Design the outer closure of a chain guard on a tracked robot. It keeps fingers and rubble out, and must come off for cleaning.

Take the small chain wheel's axis as datum, with u along the chain line away from the large wheel and v across it.

- The guard's walls end in one plane. Their outer faces are at v = ±65 and u = 65. One of the two corners at u = 65 is a bend with an outer radius of 6.9 mm.
- Two lugs with M6 threads lie flush with that plane, at u = 43, v = ±42.6.
- A turning drum, 181 mm in diameter, has its axis at u = -151. Its rim starts 3 mm outboard of the plane and closes the rest of the guard.
- A rubber track runs round both guard and drum, and crosses the plane. The inner face of its upper run is 87 mm from the line v = 0 at u = 65, and slightly more toward the drum.

There is mud, water and the odd stone, but no working load. Sixty a year.

With no load beyond stones, a flat plate is enough. I use 1.9 mm S235, laser-cut and painted.

The plate is 130 mm wide and starts at u = 65, flush with the guard's outer faces, so no straight edge sticks out to catch rubble. Its corners are rounded to 7 mm for the same reason: with 2 mm, one would stand 2 mm proud of the guard's bend, which has a radius of 6.9 mm. All four are alike, so the plate fits either face out. At the guard's other corner it still laps the inside of the 3.4 mm walls by 1.9 mm. It runs back to u = -82, where the drum takes over. There I cut an arc of 92.5 mm radius about the drum's axis. It follows the 90.5 mm rim with a 2 mm gap seen from the side, which the rounded corners widen to 2.8 mm at most beside the guard's walls, so the opening between cover and drum stays narrow.

Two 6.6 mm holes meet the lugs at the far end from the drum. Two screws free the whole cover, and it then slides out sideways across the chain line. The track must be off first: with it on, the cover slides only 87 - 65 = 22 mm before it meets the track's inner face.

The model, in build123d:

```python
"""Chain cover, drawn in the robot's side view.

The brief's datum, the small chain wheel's axis, is PINION, at x = 260 and y = 171.9. u points at CHAIN_ANGLE, 156 degrees from +x.
The shroud is the chain guard.
"""

import math
from functools import cache
from build123d import *

COVER_T = 1.9
HULL_T = 3.42
CLEAR = {3: 3.4, 4: 4.5, 5: 5.5, 6: 6.6, 8: 9, 10: 11, 12: 13.5, 16: 18}
HULL_X = 163
WALL_X = HULL_X - HULL_T
TRACK_BAND = 10
TREAD = 10
TRACK_PITCH = 60
RUN_Z = TRACK_BAND + TREAD
POCKETS = 10
DRUM_R = round(POCKETS * TRACK_PITCH / math.tau - TRACK_BAND / 2, 1)
SPROCKET = (398, RUN_Z + DRUM_R)
CHAIN_SPAN = 151.06
CHAIN_ANGLE = 156
SHROUD_HALF = 65
CHAIN_COVER_L = 82
PINION = (SPROCKET[0] + CHAIN_SPAN * math.cos(math.radians(CHAIN_ANGLE)), SPROCKET[1] + CHAIN_SPAN * math.sin(math.radians(CHAIN_ANGLE)))
TAB_SCREW_X = 141
TAB = (26, 30)
DOWN = (Align.CENTER, Align.CENTER, Align.MAX)


def polar(radius, angle, centre=(0, 0)):
    return centre[0] + radius * math.cos(math.radians(angle)), centre[1] + radius * math.sin(math.radians(angle))


def drill(places, d, depth):
    """Holes down from places whose z points out of the work."""
    with Locations(*places):
        Cylinder(d / 2, depth, align=DOWN, mode=Mode.SUBTRACT)


def pierce(plane, points, d, t):
    drill([plane.location * Pos(*p, t) for p in points], d, t)


def shroud_place(x):
    """On the pinion's axis, with y along the chain toward the shroud's nose."""
    return Pos(x, *PINION) * Rot(CHAIN_ANGLE, 0, 0)


SHROUD_INSIDE = SHROUD_HALF - HULL_T
COVER_TABS = [s * (SHROUD_INSIDE - TAB[1] / 2 - 4) for s in (-1, 1)]
CHAIN_COVER_SCREWS = [tuple((shroud_place(0) * Pos(0, SHROUD_INSIDE - WALL_X + TAB_SCREW_X, v)).position)[1:] for v in COVER_TABS]


@cache
def make_chain_cover():
    with BuildPart() as cover:  # closes the shroud's outer side as far as the drum, and comes off for cleaning
        with BuildSketch():
            with Locations(Location(polar((SHROUD_HALF - CHAIN_COVER_L) / 2, CHAIN_ANGLE, PINION), CHAIN_ANGLE)):
                RectangleRounded(SHROUD_HALF + CHAIN_COVER_L, 2 * SHROUD_HALF, 7)  # no corner stands proud of the shroud's bend, 6.9 outside
            with Locations(SPROCKET):
                Circle(DRUM_R + 2, mode=Mode.SUBTRACT)
        extrude(amount=COVER_T)
        pierce(Plane.XY, CHAIN_COVER_SCREWS, CLEAR[6], COVER_T)
    return cover.part


result = make_chain_cover()
```
